Design one mounting foot for all the pressure tubes of an underwater vehicle. Four feet go on tubes 420 mm across, three on tubes 240 mm across.

Each foot is welded by one edge to the tube's flank, level with its axis, and screwed down on a pad on the frame.
- Measured from the tube's flank, the M12 screw rows lie 50 and 90 mm away. The screws in a row are 90 mm apart.
- The pad is 140 mm long, and its far edge is 105 mm from the flank.
- On the larger tubes a 12 mm upright rib is welded across the middle of the foot.
- Some feet also take an M5 earth screw, reached from above.

The worst-loaded foot carries about 2.5 kN on the axis of a 420 mm tube, when hoisted in a swell. Sea water all round. 28 a year.

A cantilevered load on a flat seat needs only a thick plate, so this is a sawn length of 6061 bar, which welds to the aluminium tubes.

- **Size:** 140 × 110 × 20 mm. It matches the pad's length and reaches 5 mm past its far edge.
- **Strength:** the load acts 210 + 50 = 260 mm from the nearer screw row. Two holes leave 113 mm of width there, so the stress is 2,500 × 260 / (113 × 20²/6) = 86 MPa without help from the rib. At 12 mm thick it would be 240 MPa.
- **Holes:** four of 13.5 mm, so the tube can be shifted a little before tightening. They lie 45 mm each side of the middle, which leaves the rib's weld and the screw heads clear of each other.
- **Earth:** a blind M5 thread, 11 mm deep, sits between rib and screw. Every foot has it, so there is one part to stock.

The part in OpenSCAD (millimetres):

```openscad
// Foot. Its origin is in the middle of the underside; x runs along the tube, and the edge at y = 55 is welded to the tube's flank.

$fn = 96;

CLEAR_12 = 13.5;
PITCH_5 = 0.8;

EARTH_TAP = 11;
BEAM_W = 80;
PAD_L = 140;
PAD_T = 20;
FOOT_W = 110;
FOOT_SCREWS = [for (i = [-1, 1], j = [-1, 1]) [i * 45, j * 20]];
FOOT_EARTH = [24, -35];

// Blind tapped hole: the thread at its major diameter, and the tap drill three pitches deeper.
module tap(d, depth, pitch) {
    core = (d - pitch) / 2;
    floor_z = -depth - 3 * pitch;
    rotate_extrude()
        polygon([
            [0, 3],
            [d / 2, 3],
            [d / 2, -depth],
            [core, -depth],
            [core, floor_z],
            [0, floor_z - core / tan(59)]
        ]);
}

// Flat-bottomed or through holes, sunk into the plane.
module bore(spots, d, depth, above = 3) {
    for (spot = spots)
        translate([spot.x, spot.y, -depth])
            cylinder(d = d, h = depth + above);
}

// A length of flat bar, centred on the origin.
module make_bar(length, width, spots, d, thick = PAD_T) {
    difference() {
        translate([-length / 2, -width / 2, 0])
            cube([length, width, thick]);
        translate([0, 0, thick])
            bore(spots, d, thick + 1);
    }
}

module foot() {
    difference() {
        make_bar(PAD_L, FOOT_W, [for (p = FOOT_SCREWS) [p.x, p.y - (FOOT_W - BEAM_W) / 2]], CLEAR_12);
        translate([FOOT_EARTH.x, FOOT_EARTH.y, PAD_T])
            tap(5, EARTH_TAP, PITCH_5);
    }
}

foot();
```
